Two plastic hoods of a pool robot meet end to end, and this part ties them across the seam and carries the middle of a lifting handle. The hoods are arched to an outside radius of 218 mm; measured from the seam and from the crown, their M5 holes lie 34 and 56 mm to each side at 34.3 degrees, and 56 mm to each side at 41 degrees. A steel bracket 3 mm thick with a neck 28 mm wide is welded on upright along the seam at 38.6 degrees, and holds the handle's tubes 77 mm further out, where two hands can pull up with 260 N together; the glued tubes take part of the tilt. It lives in chlorinated water, and 4,000 are made a year.

The bracket is welded on and the water is chlorinated, so this is 316 sheet. At 4,000 a year a laser and a roll do it without a die. It is 2 mm thick, rolled to the hoods' 218 mm so that it lies flat on both and the screws don't distort the plastic.

It runs from 31.5 to 43.5 degrees, 46 mm along the arch, which leaves metal on both sides of the 28 mm weld. It reaches 72 mm to each side at the lower edge and 54 at the upper, with the corners cut and rounded to 5 mm.

The straight pull is 260 N × cos 38.6° = 203 N, or 102 N to each side. Over 34 mm to the nearest screws this bends the middle to 102 × 34 ÷ (46 × 2² ÷ 6) = 113 MPa. The tilt comes on top, and the lower screws are further out, so the joint needs a proof load before release.

CAD program (CadQuery, mm):

```python
"""Seam plate. The origin is on the hoods' outer face at the seam, 37.5 degrees from the crown; X runs across the seam, Y down the arch and Z outward."""

from math import radians
import cadquery as cq

CLEAR = {2.9: 3.2, 3: 3.4, 3.5: 3.9, 4: 4.5, 4.2: 4.6, 5: 5.5}
ARCH_R = 218
SEAM_T, SEAM_FROM, SEAM_TO, SEAM_HALF = 2, 31.5, 43.5, (54, 72)  # it lies on the arch between two angles from the crown
SEAM_SCREWS = [(34, 34.3), (56, 34.3), (56, 41)]  # x and angle


def mirrored(half):
    """A full outline from its right half."""
    return [*half, *((-x, y) for x, y in reversed(half) if x)]


ENDS = (1, -1)  # the two sides of the seam
SEAM_MID = (SEAM_FROM + SEAM_TO) / 2


def seam_blank():
    """The seam plate's outline, laid flat on its neutral line; Y runs down the arch."""
    run = lambda angle: radians(angle - SEAM_MID) * (ARCH_R + SEAM_T / 2)
    return mirrored([(SEAM_HALF[0], run(SEAM_FROM)), (SEAM_HALF[1], run(SEAM_FROM) + 20), (SEAM_HALF[1], run(SEAM_TO))])


blank = cq.Workplane("XY").polyline(seam_blank()).close().extrude(8, both=True).edges("|Z").fillet(5)

part = (
    cq.Workplane("YZ", origin=(0, 0, -ARCH_R))
    .circle(ARCH_R + SEAM_T)
    .circle(ARCH_R)
    .extrude(SEAM_HALF[1] + 1, both=True)
    .intersect(blank)
)

for x, angle in SEAM_SCREWS:
    holes = (
        cq.Workplane("XY")
        .pushPoints([(side * x, 0) for side in ENDS])
        .circle(CLEAR[5] / 2)
        .extrude(5, both=True)
        .rotate((0, 0, -ARCH_R), (1, 0, -ARCH_R), SEAM_MID - angle)
    )
    part = part.cut(holes)

result = part
```
